- Foot of a levelling screw, one under each leg of a foosball table that weighs about 90 kg.
- It must hold an M12 x 45 hexagon bolt, thread upward, so that turning the foot by hand turns the bolt. The head is 18 mm across flats and 7.5 mm thick; its upper face is 22 mm above the floor.
- The nut under the leg is 31 mm above the floor, and the foot must stay below it.
- Below is a glued rubber ring, 89 mm outside, 62 mm inside and 2 mm thick.
- Worst load: a 1,000 N person sitting on the side wall, 59 mm outside one leg's axis, plus a quarter of the table, about 1,320 N.
- Wood, tile or carpet floors, wet mops.
- Four per table, 12,000 a year.

At this volume the foot is moulded in PA6 straight over the bolt's head. The hexagon then can't turn in the plastic, and no later joint is needed. A 27 mm boss closes round the head, with 3 mm of plastic below it and 4 mm above.

The base is 90 mm across, which covers the rubber ring and gives the hand a good grip. Its rim and ribs press on about 820 mm² of the ring, so 1,320 N is about 1.6 MPa.

A solid foot would sink and cool slowly, so it is a 3 mm shell, hollow from below. Eight ribs, about 2 mm thick, carry the load from the boss to the rim. The sides are drafted, and the rim's upper edge is rounded 3 mm for the fingers.

The top is 26 mm above the floor, 5 mm below the nut.

CAD program (FreeCAD, mm):

```python
"""Foot."""

import math

import FreeCAD as App
import Part
from FreeCAD import Vector

FOOT_D, FOOT_RIM = 90, 9
FOOT_TALL, FOOT_WALL, FOOT_BOSS = 26, 3, 27
PAD_T = 2
STUD_D = 12
STUD_L = 45
STUD_Z = 22


def turned(points):
    """A solid of revolution about Z from (radius, z) corners."""
    corners = [Vector(r, 0, z) for r, z in points]
    face = Part.Face(Part.makePolygon(corners + corners[:1]))
    return face.revolve(Vector(0, 0, 0), Vector(0, 0, 1), 360)


def make_stud():
    radius = 9 / math.cos(math.pi / 6)
    corners = [
        Vector(radius * math.cos(i * math.pi / 3), radius * math.sin(i * math.pi / 3), STUD_Z - 7.5)
        for i in range(6)
    ]
    head = Part.Face(Part.makePolygon(corners + corners[:1])).extrude(Vector(0, 0, 7.5))
    shank = Part.makeCylinder(STUD_D / 2, STUD_L, Vector(0, 0, STUD_Z))
    return head.fuse(shank)


rim, boss = FOOT_D / 2, FOOT_BOSS / 2
part = turned([(0, PAD_T), (rim, PAD_T), (rim - 0.3, PAD_T + FOOT_RIM), (boss, FOOT_TALL - 3), (boss - 0.5, FOOT_TALL), (0, FOOT_TALL)])
rim_top = [
    edge
    for edge in part.Edges
    if edge.BoundBox.ZMin > PAD_T + FOOT_RIM - 0.5 and edge.BoundBox.ZMax < PAD_T + FOOT_RIM + 0.5
]
part = part.makeFillet(3, rim_top)

# hollow between eight ribs
inner = rim - FOOT_WALL
hollow = turned([(0, PAD_T), (inner, PAD_T), (inner - 0.3, FOOT_RIM), (boss, FOOT_TALL - 3 - FOOT_WALL), (boss - 0.3, STUD_Z - 10.5), (0, STUD_Z - 10.5)])
rib = Part.Face(
    Part.makePolygon(
        [
            Vector(-0.8, -rim, 0),
            Vector(0.8, -rim, 0),
            Vector(1.1, -rim, FOOT_TALL),
            Vector(-1.1, -rim, FOOT_TALL),
            Vector(-0.8, -rim, 0),
        ]
    )
).extrude(Vector(0, 2 * rim, 0))
for angle in (0, 45, 90, 135):
    hollow = hollow.cut(rib.rotated(Vector(0, 0, 0), Vector(0, 0, 1), angle))

stud = make_stud()

result = part.cut(hollow).cut(stud)
Part.show(result)
```
